- Lets only Class CC fuses seat in a fuse bay: 10.3 mm diameter, body up to 35.9 mm, then a button 6.35 mm across and 3.2 mm long. Plain fuses, 37.3 mm or longer, must stay out.
- Datum: bay centre on the deck; y toward the button. The fuse axis is 9.5 mm up, and the fuse goes straight down and up.
- The opposite end stop is at y -19.25.
- The spring clip's leaves end at y 16.5; its side walls begin at y 23. Between them its floor, a strip 5 mm wide, lies on the deck under a screw head at y 18.7, which is 4.2 mm across and reaches 2.6 mm above the deck.
- A stop behind the button starts at y 19.75 and is 15.5 mm high. Barriers stand 17.5 mm apart.
- The deck is 2 mm thick, with one opening on each side, from x 3.5 to 7.2, 2.9 mm wide about y 18.3.
- Live parts at 480 V touch it. 80,000 a year.

Two differences mark the right fuse: its narrow button and its shorter body. Two cheeks with a 7 mm slot between them use both. The button passes with 0.65 mm to spare, and a 10.3 mm cap cannot.

The cheeks' front face lies at y 17.05, which is 36.3 mm from the opposite stop. The longest right body clears them by 0.4 mm; the shortest plain fuse is 1 mm too long.

A bridge joins the cheeks. Over the slot it would block the fuse's way down, so it sits behind the button and 0.2 mm above the stop. Ramps on the cheeks and the bridge guide the fuse in.

Two prongs snap through the deck, each with a 0.6 mm barb. The barbs must move inward by 0.4 mm to pass, and the openings leave 0.8 mm. The prongs are too short and thick to flex by themselves; the cheeks bend, from the bridge down. No screw is needed.

PBT-GF30 V0 insulates and resists flame. The gate is moulded lying flat, so the slot and barbs need no slides.

The model, in build123d:

```python
"""Rejection gate. The origin is on the deck at the bay's y 18.3, in the middle of the cheeks' thickness."""

from build123d import *

UP = (Align.CENTER, Align.CENTER, Align.MIN)
WALL_T = 2
CC_STOP_H = 15.5
GATE_T, GATE_W, GATE_H, GATE_SLOT, GATE_RECESS, GATE_LEAD = 2.5, 17, 20, 7, 0.6, (1, 2.5)
RAMP_W, RAMP_Z, RAMP = 13, 16, (1.2, 2)
GATE_PLAY = 0.2
GATE_ARCH = CC_STOP_H + GATE_PLAY
PRONG_X, PRONG_W, PRONG_L, BARB = 7, 2.7, 4.5, 0.6

catch, inner, prong = -WALL_T - GATE_PLAY, GATE_SLOT / 2, PRONG_X - PRONG_W
with BuildPart() as gate:
    with BuildSketch(Plane.XZ):
        Polygon((inner, GATE_H), (inner, 0), (prong, 0), (prong, -PRONG_L), (PRONG_X - BARB, -PRONG_L), (PRONG_X + BARB, catch), (PRONG_X, catch),
                (PRONG_X, 0), (GATE_W / 2, 0), (GATE_W / 2, GATE_H), align=None)
        mirror(about=Plane.YZ)
    extrude(amount=GATE_T / 2, both=True)
    with Locations((0, GATE_T, GATE_ARCH)):
        Box(GATE_W, GATE_T, GATE_H - GATE_ARCH, align=UP)
    # ramps that lead the fuse's shoulder past the cheeks, and its button past the bridge
    with BuildSketch(Plane.YZ):
        with Locations((-GATE_T / 2, RAMP_Z)):
            Polygon((0, 0), RAMP, (GATE_T, RAMP[1]), (GATE_T, GATE_H), (0, GATE_H), align=None)
    extrude(amount=RAMP_W / 2, both=True, mode=Mode.SUBTRACT)
    with BuildSketch(Plane.YZ):
        with Locations((GATE_T / 2 + GATE_RECESS, GATE_H)):
            Polygon((-GATE_T, 0), (-GATE_T, -GATE_H), (0, -GATE_H), (0, -GATE_LEAD[1]), (GATE_LEAD[0], 0), align=None)
    extrude(amount=inner, both=True, mode=Mode.SUBTRACT)

result = gate.part
```
